I need a folding blade for the rotors of a 115 g quadcopter that turn anticlockwise, seen from above. Two blades make a rotor and each drone has two such rotors: 800,000 blades a year.

The datum is the pivot pin's axis, at the middle of the gap that holds the blade. The pin is 2.0 mm across and 6.1 mm from the rotor's shaft. The gap is 2.2 mm high, and its plates reach 3.2 mm outward from the pin. A guard's bridge crosses 61 mm from the shaft, and its rails pass about 8 mm below the datum near the tip.

Eight blades share the lift. Each gives about 14 g in hover at 7,850 rpm and 21 g at 9,500 rpm. Nothing but the spin holds them out. They will hit furniture and must survive being bent.

Polypropylene bends and comes back, which matters more here than stiffness, and it moulds cleanly at this thickness.

The tip is 44 mm from the pin, so the rotor is 100 mm across and stays about 11 mm inside the guard's bridge. The air meets the root more slowly than the tip, so the pitch falls from 25° at the root to 13° at the tip. The chord is about 12 mm near a third of the length and under 7 at the end. The section is 1 mm thick at the root, 0.85 toward the tip and 0.6 at the edges.

The eye is 2 mm high with a 2.2 mm bore, free enough for the spin to throw the blade straight. At full speed a 0.34 g blade pulls with about 9 N. Across the eye's 6.4 mm² that is 1.4 MPa.

Just outside the plates a teardrop pad thickens the root, where a knock would bend it most.

The model, in build123d:

```python
"""Blade CCW."""

import math
from functools import cache
from build123d import *

PLAY = 0.2  # running clearance of moulded pieces
PIN_D = 2
EYE_D, EYE_H = 5.4, 2
BLADE_ROWS = [(3.9, 5.6, -7.6, 25), (14, 5.2, -6.7, 23), (24.1, 4.7, -5.7, 19.5), (34.2, 4.1, -4.5, 16), (44.3, 3.4, -3.3, 13)]  # x, leading edge, trailing edge, pitch
BLADE_PLAN = [(3.6, -2.6), (10.3, -7, 12), (24, -6.2), (41, -5), (44, -2.6, 1.6), (44, 2.7, 1.6), (41, 5), (11, 5.5, 15), (4.3, 4.2, 1.6), (3.6, 1.5)]
BLADE_EDGE = 0.6
BLADE_THICK = (1, 1, 0.9, 0.85, 0.85)
BLADE_CAMBER = 0.012
TEARDROP, TEARDROP_TOP = [(4.1, -2.5, 0.9), (10.4, 0, 1.1), (4.1, 2.5, 0.9)], 1.6
CUT, KEEP = Mode.SUBTRACT, Mode.INTERSECT


def tan(degrees):
    return math.tan(math.radians(degrees))


def inset(points, by):
    """A counter-clockwise outline moved inward, with concentric corners."""
    moved = []
    for a, b, c in zip([points[-1], *points], points, [*points[1:], points[0]]):
        u, v = (Vector(*b[:2]) - Vector(*a[:2])).normalized(), (Vector(*c[:2]) - Vector(*b[:2])).normalized()
        shift = Vector(-u.Y - v.Y, u.X + v.X) * (by / (1 + u.dot(v)))
        r = max(b[2] - math.copysign(1, u.cross(v).Z) * by, 0.2) if len(b) > 2 and b[2] else 0
        moved.append((b[0] + shift.X, b[1] + shift.Y, r))
    return moved


def outline(points, height=0, on=Plane.XY):
    """A closed wire through (u, v) or (u, v, corner radius)."""
    corners = []
    for a, b, c in zip([points[-1], *points], points, [*points[1:], points[0]]):
        here = Vector(b[0], b[1], height)
        u, v = (Vector(a[0], a[1], height) - here).normalized(), (Vector(c[0], c[1], height) - here).normalized()
        r, half = b[2] if len(b) > 2 else 0, math.radians(u.get_angle(v)) / 2
        corners.append([here + u * (r / math.tan(half)), here + (u + v).normalized() * (r / math.sin(half) - r), here + v * (r / math.tan(half))] if r else [here])
    corners = [[on.from_local_coords(p) for p in corner] for corner in corners]
    edges = []
    for corner, following in zip(corners, [*corners[1:], corners[0]]):
        if len(corner) > 1:
            edges.append(Edge.make_three_point_arc(*corner))
        if (following[0] - corner[-1]).length > 1e-6:
            edges.append(Edge.make_line(corner[-1], following[0]))
    return Wire(edges)


def stack(levels, on=Plane.XY, ruled=True):
    """A loft through (height, outline) levels."""
    return Solid.make_loft([outline(points, height, on) for height, points in levels], ruled)


def prism(points, start, end, draft=0, on=Plane.XY):
    """An outline extruded from start to end, narrowing by the draft."""
    if draft:
        return stack([(start, points), (end, inset(points, abs(end - start) * tan(draft)))], on)
    return Solid.extrude(Face(outline(points, start, on)), on.z_dir * (end - start))


def peg(u, v, d, start, end, draft=0, on=Plane.XY):
    """A round boss or hole of diameter d at start, narrowing by the draft."""
    base = Plane(on.from_local_coords((u, v, start)), z_dir=on.z_dir * math.copysign(1, end - start))
    length = abs(end - start)
    return Solid.make_cone(d / 2, d / 2 - length * tan(draft), length, base) if draft else Solid.make_cylinder(d / 2, length, base)


def blade_line(x, y, pitch):
    """A point on the blade's mean surface."""
    return Vector(x, y, y * tan(pitch) - BLADE_CAMBER * y * y)


@cache
def make_blade_ccw():
    wires = []
    for (x, lead, trail, pitch), middle in zip(BLADE_ROWS, BLADE_THICK):
        spots = [(blade_line(x, y, pitch), Vector(0, 0, thick / 2)) for y, thick in ((lead, BLADE_EDGE), ((lead + trail) / 2, middle), (trail, BLADE_EDGE))]
        back, face = [p + h for p, h in spots], [p - h for p, h in spots]
        wires.append(Wire([Edge.make_three_point_arc(*back), Edge.make_line(back[2], face[2]), Edge.make_three_point_arc(*face[::-1]), Edge.make_line(face[0], back[0])]))
    with BuildPart() as blade:
        add(Solid.make_loft(wires))
        add(prism(BLADE_PLAN, -6, 6), mode=KEEP)
        add([peg(0, 0, EYE_D, 0, side * EYE_H / 2, 2) for side in (1, -1)])
        add(prism([(1, -1.9), (5, -2.3, 3), (9.4, 0, 1.1), (5, 2.3, 3), (1, 1.9)], -EYE_H / 2, EYE_H / 2))
        add(prism(TEARDROP, 0, TEARDROP_TOP, 5))
        add(prism(inset(TEARDROP, 0.75), TEARDROP_TOP - 0.3, TEARDROP_TOP + 1), mode=CUT)
        Cylinder((PIN_D + PLAY) / 2, 2 * EYE_H, mode=CUT)
    return blade.part


result = make_blade_ccw()
```
